We need the start button for the top of a floor robot. It passes a finger's push to a switch on the circuit board and lets the board's light show through. Datum: the switch's axis, on the board's top face, heights in mm. The switch's plunger stands at 5.0, needs 2.6 N and travels 0.25. The roof lies from 13.9 to 16.4 with a 16.8 hole, and a trim plate above it ends at 19.4 with a 16.6 hole. The button's face should be flush with the plate. The roof has one boss for us, 28 mm behind the axis. Its end faces down at 8.4, is 4.8 across and has a 1.8 pilot hole for a 2.2 screw. The button must return by itself and not rattle. Indoor use, 50,000 a year.

A single boss 28 mm away suggests a cap on a bending tongue, with no separate spring or guide. I mould both in one piece from polycarbonate, which passes light and stands repeated bending. The tongue is 1.2 mm thick and 7 to 8 mm wide, held by one screw through a 2.5 mm hole. At the switch it moves 0.35 mm: 0.1 of clearance and 0.25 of travel. The strain is 1.5 × 1.2 × 0.35 / 25.6² = 0.1%, and the tongue adds only about 0.2 N to the push.

The cap tapers from 16 to 15.7 mm, which leaves about 0.4 mm all round in the plate. It is hollow, with a 1.7 mm top skin that light can cross. A central post, 2.6 mm at its tip, ends 0.1 mm above the plunger, so the switch is not held down at rest.

CAD program (CadQuery, mm):

```python
"""Button. Start button and light guide on a tongue that bends

Placed as in the robot, with z up from the floor and the rear toward +y: the switch's axis is at x 0, y -96, and the board's top face at z 58.6.
"""

from math import acos, cos, radians, sin, tan
import cadquery as cq

SMALL_CLEAR = 2.5
TOP = 75
TOP_PLATE = 3
BUTTON_AT = (0, -96)
BUTTON_ROOT = (0, -68)
BUTTON_Z = 67
KEY_H = 5
BOARD_T = 1.6
BOARD_Z = 57


def cone(at, d, z0, z1, draft):
    """A boss or a cored hole, of diameter d at z0; it narrows toward z1 by the draft."""
    height = z1 - z0
    return cq.Workplane(
        obj=cq.Solid.makeCone(d / 2, d / 2 - height * tan(radians(draft)), height, cq.Vector(*at, z0))
    )


def post(at, d, tip, root):
    """A boss of diameter d at its tip."""
    return cone(at, d, tip, root, -0.55)


foot = BUTTON_Z - 1.2

cap = (
    cq.Workplane(obj=cq.Solid.makeCone(8, 7.85, TOP + TOP_PLATE - foot, cq.Vector(*BUTTON_AT, foot)))
    .faces(">Z").edges().fillet(0.6)
)

# The tongue's sides are tangents to a circle at the button and one at the root
button_r, root_r = 4, 3.5
off = acos((button_r - root_r) / (BUTTON_ROOT[1] - BUTTON_AT[1]))
button_x, button_y = button_r * sin(off), BUTTON_AT[1] + button_r * cos(off)
root_x, root_y = root_r * sin(off), BUTTON_ROOT[1] + root_r * cos(off)
tongue = (
    cq.Workplane("XY", origin=(0, 0, foot))
    .moveTo(button_x, button_y)
    .lineTo(root_x, root_y)
    .threePointArc((0, BUTTON_ROOT[1] + root_r), (-root_x, root_y))
    .lineTo(-button_x, button_y)
    .close()
    .moveTo(*BUTTON_ROOT).circle(SMALL_CLEAR / 2)
    .extrude(BUTTON_Z - foot)
)

button = (
    cap.union(tongue)
    .cut(cone(BUTTON_AT, 13, foot, TOP + 1.3, 1))
    .union(post(BUTTON_AT, 2.6, BOARD_Z + BOARD_T + KEY_H + 0.1, TOP + 2))
)

result = button
```
